A travelling loading arm runs on a track made of bays, each with two parallel box beams. This part ties the beams together at a bay's end and fixes them to the trestle. Datum: track middle, and the bay's end plane.

- Beams: 200 wide, centres at ±280, resting on the part.
- Below: two steel pads on the trestle, 15.88 thick, with 17.5 mm holes at ±160 and ±400 from the middle, 110 in from the end plane. The holes are open from underneath.
- The next bay starts at the end plane, so nothing may pass it.
- Worst load at one beam: 31 kN down, or 9 kN up when the arm hangs out on the other side.
- Indoors, dusty. 720 a year.

One plate under both beams holds them at their 560 mm spacing while the bay is welded, and gives the trestle one flat foot. It is laser-cut from 19.05 mm S235, which welds easily to the beams.

It is 850 × 140 mm. The length carries it 45 past each beam's outer side, so all four holes lie beside the beams, 20 mm from their walls. The holes are tapped M16 right through. Screws come up from below through the pads, and no nuts are needed. The plate gives 19 mm of thread, 1.2 times the diameter. Uplift of 9 kN on two screws is 4.5 kN each, light work for M16.

The holes stand 40 mm off the plate's centreline, which puts them 110 from the end plane with the plate's edge flush with it. Corners are rounded to 10 mm, and the plate is painted after welding.

The model, in FreeCAD:

```python
"""Sole plate. x = 0 is the track's middle, y = -70 the bay's end plane, and z = 0 the underside, which lies on the pads."""

import FreeCAD as App
import Part
from FreeCAD import Vector

SLAB = 19.05
TRACK_X = 280
SOLE = (850, 140)
SOLE_SCREWS = (240, 220)


def bore(shape, places, d, depth):
    """Holes from each place into the metal."""
    return shape.cut([Part.makeCylinder(d / 2, depth, p, Vector(0, 0, -1)) for p in places])


def plate(size, t, r):
    w, h = size
    box = Part.makeBox(w, h, t, Vector(-w / 2, -h / 2, 0))
    return box.makeFillet(r, [e for e in box.Edges if e.BoundBox.ZLength > t / 2])


SOLE_HOLES = [Vector(s * TRACK_X + side * SOLE_SCREWS[0] / 2, (SOLE_SCREWS[1] - SOLE[1]) / 2, SLAB) for s in (-1, 1) for side in (-1, 1)]

sole = plate(SOLE, SLAB, 10)
sole = bore(sole, SOLE_HOLES, 16, SLAB)

result = sole
Part.show(result)
```
